A small pressure gauge turns its pointer with a toothed sector and a pinion, held between two flat plates. Design the plate; one shape should serve front and back. Positions are x, y in mm from the pinion's axis.

- Pinion pivot at 0, 0 and sector pivot at 11.84, −4.31: both 0.96 mm across and 0.7 mm long, except that the pinion's front one runs on to the pointer.
- The teeth have a module of 0.3 mm, so play may move the two axes at most 0.05 mm apart or together.
- Two pillars at ±3.8, −9.3 hold the plates 7.1 mm apart. Each has a 4 mm shoulder and a 3 mm spigot, whose end is spread to 3.6 mm over the plate.
- Forces are well under 1 N; the pivots run dry for years.
- Everything sits in a case of 40.5 mm bore.
- Two per gauge: 100,000 plates a year.

Mesh depth depends on the pivot holes, so they get the care. They are punched small, then shaved to 1 mm H7. Each 0.96 mm pivot can then stray about 0.02 mm from its centre, and the two axes 0.04 to 0.05 mm between them.

The plate is C260 brass, 0.8 mm thick. That is a little more than the short pivots' length, and still thinner than the smallest punch. Brass doesn't rust without oil and is soft enough to stamp cleanly.

The outline is a band 2.8 mm beyond the four hole centres, with round corners. It leaves 1.3 mm of metal round the 3.05 mm pillar holes and covers the spread rivets. At 100,000 a year a compound die pays: it cuts holes and outline in one stroke, so that two plates stacked on the same pillars bring their pivots into line. The plate is flat and has no hand-specific feature, so one tool makes both.

The model, in CadQuery:

```python
"""Movement plate."""

import math

import cadquery as cq


def polar(radius, angle):
    a = math.radians(angle)
    return (radius * math.cos(a), radius * math.sin(a))


PILLARS = [(-3.8, -9.3), (3.8, -9.3)]
PLATE_T = 0.8
PLATE_RIM = 2.8
SPIGOT_D = 3
PIVOT_HOLE = 1
MODULE = 0.3
PINION_TEETH = 9
SECTOR_TEETH = 75
ARBOR_ANGLE = -20
ARBOR_AT = polar(MODULE * (PINION_TEETH + SECTOR_TEETH) / 2, ARBOR_ANGLE)
PLATE_HOLES = [((0, 0), PIVOT_HOLE), *[(at, SPIGOT_D + 0.05) for at in PILLARS], (ARBOR_AT, PIVOT_HOLE)]


def pierce(sketch, holes):
    for at, d in holes:
        sketch = sketch.moveTo(*at).circle(d / 2)
    return sketch


outline = (
    cq.Workplane("XY")
    .polyline([at for at, _ in PLATE_HOLES])
    .close()
    .offset2D(PLATE_RIM)
)
plate = pierce(outline, PLATE_HOLES).extrude(PLATE_T)

result = plate
```
